This cover closes the top of a small indoor camera drone and aims its camera; positions are in mm from the floor under the aircraft's centre, nose toward −y. It is fixed by two 1.4 screws to bosses at (±17.75, 0, 20.6), straddles 1.2 pegs that point outward at z 17.8 to x ±22.2, and fits between four ducts of radius 18.4 centred at (±23.1, ±23.1), topped at z 22.5; the camera's 9.8 lens head has its front at (0, −14.1, 31.8) and looks 6° up, and its 13 x 12 x 0.8 sensor board lies 10.5 behind, pushed up by foam. A whip with a 2.1 tip leaves at the centre, the camera's channel button, its top at (0, 3, 36.3), is pressed from above through the cover, a circuit board, top at z 20.2, is pushed up at x ±11.3 as plugs go in, and the cover must bear 10 N on the crown, 20 N on the lens and warm electronics; we need 100,000 a year.

Aim matters most here, so I choose ABS, which is stiffer than PP, injection moulded with a 0.9 mm wall. The mould parts at the skirt, with one slide in front for the lens hole. That hole is 10.1 mm and opens by 0.15 mm in radius over the 0.9 mm wall. This is steeper than the lens's 6 degrees, so a level slide draws out.

Two ribs inside the dome have notches for the sensor board's top edge. They level the picture, and a hook behind each notch takes a knock on the lens. The skirt is scalloped at 18.6 mm radius, 0.2 mm clear of the ducts. Flat cheeks sweep out into two ears with screw wells, and the side tabs have 1.5 mm slots for the pegs.

A rib under each ear ends 0.1 mm above the circuit board and backs it during plugging. The crown has a 2.3 mm hole that passes the whip's tip, a 1.2 mm hole over the channel button, and three vents for the warm electronics.

The model, in build123d:

```python
"""Canopy."""

import functools
import math
from build123d import *

ARM = 23.1  # each rotor axis from both centre planes
MOUNT = 17.75  # ear screws from the centre: the 25 mm whoop square, turned 45 degrees
DRAFT = 0.5
WALL, RIB = 0.8, 1.0  # half of WALL keeps the stop ribs out of the screw wells' bores; RIB is the thickness of a camera hook at its tip
EAR_BOSS_TOP = 20.6
PEG_D = 1.2
PEG_Z = 17.8
SHELL = 0.9
DOME_R, DOME_Z, NECK_LEAN, NECK_BLEND = 10.3, 33.0, 3, 5.0
RIM_R, RIM_Z, SKIRT_SLOPE, SKIRT_Z = 23.3, 22.3, 23, 21.2
CHEEK_X, CHEEK_LEAN, CHEEK_BLEND = 8.7, 2, 4.5
EAR_R, EAR_Z, EAR_SLOPE = 20.6, 23.1, 20
SCALLOP_R, SCALLOP_LEAN = 18.6, 3
HOOD_R = 5.8
HOOD_FLARE, HOOD_LEG, HOOD_DEPTH, HOOD_BLEND, HOOD_EDGE = 4, 7.6, 8.0, 1.0, 0.25
NOSE_LIP_W, NOSE_LIP_Z, TAB_W, TAB_Z, TAB_CORNER = 8.0, 19.9, 8.4, 16.4, 1.0
WELL_D, WELL_BOSS_D, SCREW_HOLE_D = 3.3, 4.8, 1.7
WELL_Z = EAR_BOSS_TOP + SHELL
LENS_HOLE_D, ANTENNA_HOLE_D, BUTTON_HOLE_D, BUTTON_Y = 10.1, 2.3, 1.2, 3.0  # the lens's head and the whip's tip pass through
LENS_HOLE_FLARE = 0.15
CANOPY_RIB, SEAT_RIB_X, SEAT_HOOK = 0.8, 5.6, 1.2  # two notched ribs seat the camera's sensor board
STOP_RIB_X, STOP_RIB_GAP = 11.5, 0.1  # a rib under each ear backs the board while a motor is plugged in
VENT_W, VENT_L = 1.5, 4.2
VENTS = [(-4.7, 4.2, 105), (4.7, 4.2, 75), (0, 6.9, 90)]  # x, y, direction
BOARD_Z, BOARD_T = 19.4, 0.8
BOARD_TOP = BOARD_Z + BOARD_T
LENS_Y, LENS_Z, CAMERA_TILT = -14.1, 31.8, 6
BEZEL_L = 1.4
CAMERA_BOARD_H = 12.0
CAMERA_BOARD_T = 0.8
SENSOR_AT_DEPTH = 10.5
LENS_PLANE = Plane((0, LENS_Y, LENS_Z), (1, 0, 0), Vector(0, -1, 0).rotate(Axis.X, -CAMERA_TILT))
UP = (Align.CENTER, Align.CENTER, Align.MIN)
DOWN = (Align.CENTER, Align.CENTER, Align.MAX)


def tan(degrees):
    return math.tan(math.radians(degrees))


def polar(r, degrees):
    return Vector(r, 0).rotate(Axis.Z, degrees)


def turned(*points):
    """A solid of revolution through (radius, height) corners."""
    with BuildPart() as solid:
        with BuildSketch(Plane.XZ):
            with BuildLine():
                Polyline(*points, close=True)
            make_face()
        revolve(axis=Axis.Z)
    return solid.part


def drafted(x, y, width, length, z0, z1, lean_x=DRAFT, lean_y=DRAFT):
    """A block centred on x, y that has its size at z0 and narrows toward z1."""
    height, way = abs(z1 - z0), math.copysign(1, z1 - z0)
    in_x, in_y = height * tan(lean_x), height * tan(lean_y)
    base = Plane((x - width / 2, y + way * length / 2, z0), (1, 0, 0), (0, -way, 0))
    return Solid.make_wedge(width, height, length, in_x, in_y, width - in_x, length - in_y, base)


def four(shape):
    """A shape of the rear left quarter, and its mirror images in the other three."""
    pair = [shape, shape.mirror(Plane.YZ)]
    return pair + [s.mirror(Plane.XZ) for s in pair]


ON_ROTOR = Pos(ARM, ARM)


def crossing(p, p_angle, q, q_angle):
    """Where the lines through p and q at these angles meet."""
    u, v = polar(1, p_angle), polar(1, q_angle)
    return p + u * ((q - p).cross(v).Z / u.cross(v).Z)


@functools.cache
def canopy_body(inset=0.0):
    """The canopy as one solid, set in from its outer faces; an inner one runs out below the skirt."""
    floor = SKIRT_Z - 3 * inset
    with BuildPart() as part:
        # Dome on a conical skirt
        with BuildSketch(Plane.XZ):
            with BuildLine():
                dome = CenterArc((0, DOME_Z), DOME_R - inset, NECK_LEAN, 90 - NECK_LEAN)
                on_skirt = Vector(RIM_R, RIM_Z) - polar(inset, 90 - SKIRT_SLOPE)
                rim = crossing(on_skirt, -SKIRT_SLOPE, Vector(RIM_R - inset, SKIRT_Z), 91)
                neck = crossing(dome @ 0, 90 + NECK_LEAN, on_skirt, -SKIRT_SLOPE)
                FilletPolyline(dome @ 0, neck, rim, radius=NECK_BLEND + inset)
                Polyline(rim, crossing(rim, 91, Vector(0, floor), 0), (0, floor), dome @ 1)
            make_face()
        revolve(axis=Axis.Z)
        # Flat cheeks that sweep out into the ears
        with BuildSketch(Plane.XZ):
            with BuildLine():
                on_cheek = Vector(CHEEK_X - inset, DOME_Z)
                on_ear = Vector(EAR_R, EAR_Z) - polar(inset, 90 - EAR_SLOPE)
                top = on_cheek + polar(DOME_R + 2, 90 + CHEEK_LEAN)
                end = on_ear + polar(5, -EAR_SLOPE)
                FilletPolyline(top, crossing(on_cheek, 90 + CHEEK_LEAN, on_ear, -EAR_SLOPE), end, radius=CHEEK_BLEND + inset)
                Polyline(end, (end.X, top.Y), top)
            make_face()
            mirror(about=Plane.YZ)
        extrude(amount=RIM_R, both=True, mode=Mode.SUBTRACT)
        # Round ends of the ears
        with BuildSketch(Plane.XZ.rotated((0, 0, -45))):
            Polygon((EAR_R - inset + 2 * tan(1), SKIRT_Z - 2), (RIM_R + 2, SKIRT_Z - 2), (RIM_R + 2, DOME_Z), (EAR_R - inset - (DOME_Z - SKIRT_Z) * tan(1), DOME_Z), align=None)
        ear_end = revolve(axis=Axis.Z, revolution_arc=90, mode=Mode.SUBTRACT)
        add(ear_end.mirror(Plane.YZ), mode=Mode.SUBTRACT)
        # Scallops round the ducts
        r, low, high = SCALLOP_R + inset, -2, 10
        scallop = turned((0, SKIRT_Z + low), (r + low * tan(SCALLOP_LEAN), SKIRT_Z + low), (r + high * tan(SCALLOP_LEAN), SKIRT_Z + high), (0, SKIRT_Z + high))
        add(four(ON_ROTOR * scallop), mode=Mode.SUBTRACT)
        # Arched hood for the lens
        with BuildSketch(LENS_PLANE.offset(-BEZEL_L - inset)):
            with BuildLine():
                arch = CenterArc((0, 0), HOOD_R - (HOOD_R - LENS_HOLE_D / 2) * inset / SHELL, HOOD_FLARE, 180 - 2 * HOOD_FLARE)
                foot = arch @ 0 + polar(HOOD_LEG, HOOD_FLARE - 90)
                Polyline(arch @ 0, foot, (-foot.X, foot.Y), arch @ 1)
            make_face()
        extrude(amount=-HOOD_DEPTH)
    return part.part


def hanging_tab(radius, width, bottom):
    """A tab with round corners that carries the rim on down, on the +x side."""
    lean = (SKIRT_Z - bottom) * tan(DRAFT)
    with BuildPart() as part:
        with BuildSketch(Plane.YZ):
            with Locations((0, bottom)):
                Trapezoid(width, SKIRT_Z - bottom, 91, align=(Align.CENTER, Align.MIN))
            fillet(vertices().group_by(Axis.Y)[0], TAB_CORNER)
        extrude(amount=radius + 1)
        ring = turned((radius, SKIRT_Z), (radius - SHELL, SKIRT_Z), (radius - SHELL + lean, bottom), (radius - lean, bottom))
        add(ring.rotate(Axis.Z, 180), mode=Mode.INTERSECT)
    return part.part


@functools.cache
def canopy_openings():
    """All that opens through the top: antenna hole, button hole and vents."""
    with BuildPart() as part:
        with BuildSketch(Plane.XY.offset(DOME_Z + 2)):
            Circle(ANTENNA_HOLE_D / 2)
            with Locations((0, BUTTON_Y)):
                Circle(BUTTON_HOLE_D / 2)
            for x, y, angle in VENTS:
                with Locations((x, y)):
                    SlotOverall(VENT_L, VENT_W, rotation=angle)
        extrude(amount=DOME_R)
        # Lead-in for the whip
        with Locations((0, 0, DOME_Z + DOME_R - SHELL / 2 - 0.05)):
            Cone(ANTENNA_HOLE_D / 2 + 1, ANTENNA_HOLE_D / 2, 1, align=DOWN)
    return part.part


def lens_hole(reach=3.0):
    """The hole through the hood's face, from its inside forward. It flares, so that the lens can tilt in it and a level slide draws out."""
    with BuildPart() as part:
        with Locations(LENS_PLANE.offset(-BEZEL_L - SHELL)):
            Cone(LENS_HOLE_D / 2, LENS_HOLE_D / 2 + LENS_HOLE_FLARE, SHELL, align=UP)
        extrude(faces().filter_by(GeomType.PLANE).sort_by(Axis.Y)[0], amount=reach, dir=(0, -1, 0))
    return part.part


def seat_rib():
    """One of the camera's two seat ribs. Its notch takes the sensor board's top edge, which levels the picture and stops the camera
    forward; the hook behind stands square to the line from the lens's hole, so that a push on the lens does not swing the camera out."""
    pivot, front, back, top = BEZEL_L + SHELL / 2, SENSOR_AT_DEPTH, SENSOR_AT_DEPTH + CAMERA_BOARD_T, CAMERA_BOARD_H / 2
    hook = Vector(back, top) + Vector(top, pivot - back).normalized() * SEAT_HOOK
    with BuildPart() as part:
        # Depth behind the lens's front, height over its axis
        with BuildSketch(Plane(LENS_PLANE.origin + Vector(SEAT_RIB_X, 0, 0), -LENS_PLANE.z_dir, (1, 0, 0))):
            Polygon((pivot, 0.5), (front - 0.6, 0.5), (front, 1.5), (front, top), (back, top), hook, hook + Vector(RIB, 0.3), (hook.X + RIB, DOME_R + 2), (pivot, DOME_R + 2), align=None)
        extrude(amount=CANOPY_RIB, both=True)
        add(drafted(SEAT_RIB_X, 0, CANOPY_RIB, 3 * DOME_R, LENS_Z - 1, DOME_Z + DOME_R, -DRAFT, 0), mode=Mode.INTERSECT)
    return part.part


def screw_well():
    """Recess and clearance hole for an ear screw."""
    top = EAR_Z + 4
    return turned((0, EAR_BOSS_TOP), (SCREW_HOLE_D / 2, EAR_BOSS_TOP), (SCREW_HOLE_D / 2, WELL_Z), (WELL_D / 2, WELL_Z), (WELL_D / 2 + (top - WELL_Z) * tan(1), top), (0, top))


@functools.cache
def make_canopy():
    with BuildPart() as part:
        add(canopy_body())
        # Blend round the hood, and a soft edge on its face
        fillet(hood_root(part.part), HOOD_BLEND)
        fillet(faces().filter_by(GeomType.PLANE).sort_by_distance(LENS_PLANE.origin)[0].edges().sort_by(Axis.Z)[1:], HOOD_EDGE)
        add(canopy_body(SHELL), mode=Mode.SUBTRACT)
        # Lip under the nose, and side tabs whose slots sit over the frame's pegs
        add(hanging_tab(RIM_R, NOSE_LIP_W, NOSE_LIP_Z), rotation=(0, 0, -90))
        for angle in (0, 180):
            add(hanging_tab(EAR_R, TAB_W, TAB_Z), rotation=(0, 0, angle))
        with BuildSketch(Plane.YZ):
            with Locations((0, PEG_Z)):
                Circle(PEG_D / 2 + 0.15)
                Rectangle(PEG_D + 0.3, PEG_Z - TAB_Z, align=(Align.CENTER, Align.MAX))
        extrude(amount=RIM_R, both=True, mode=Mode.SUBTRACT)
        # Inside: the ears' screw wells, the ribs over the board's wings and the camera's seat
        with BuildPart(mode=Mode.PRIVATE) as inside:
            with Locations((-MOUNT, 0, EAR_BOSS_TOP), (MOUNT, 0, EAR_BOSS_TOP)):
                Cone(WELL_BOSS_D / 2, WELL_BOSS_D / 2 + 5 * tan(1), 5, align=UP)
            stop_end = MOUNT - WELL_D / 2 - WALL / 2
            for rib in (seat_rib(), drafted((STOP_RIB_X + stop_end) / 2, 0, stop_end - STOP_RIB_X, CANOPY_RIB, BOARD_TOP + STOP_RIB_GAP, DOME_Z, -DRAFT, -DRAFT)):
                add([rib, rib.mirror(Plane.YZ)])
            add(canopy_body(SHELL / 2), mode=Mode.INTERSECT)
        add(inside.part)
        with Locations((-MOUNT, 0), (MOUNT, 0)):
            add(screw_well(), mode=Mode.SUBTRACT)
        add(canopy_openings(), mode=Mode.SUBTRACT)
        add(lens_hole(), mode=Mode.SUBTRACT)
    return part.part


def hood_root(body):
    """The edges where the hood's arch and sides meet the dome and the skirt."""
    along = LENS_PLANE.z_dir
    hood = [f for f in body.faces() if abs(f.normal_at().dot(along)) < 1e-4 and abs(f.center().X) < HOOD_R + 1 and f.center().Y < -DOME_R / 2]
    others = [f for f in body.faces() if f.geom_type != GeomType.PLANE and f not in hood]
    return [e for f in hood for e in f.edges() if any(e in g.edges() for g in others)]


result = make_canopy()
```
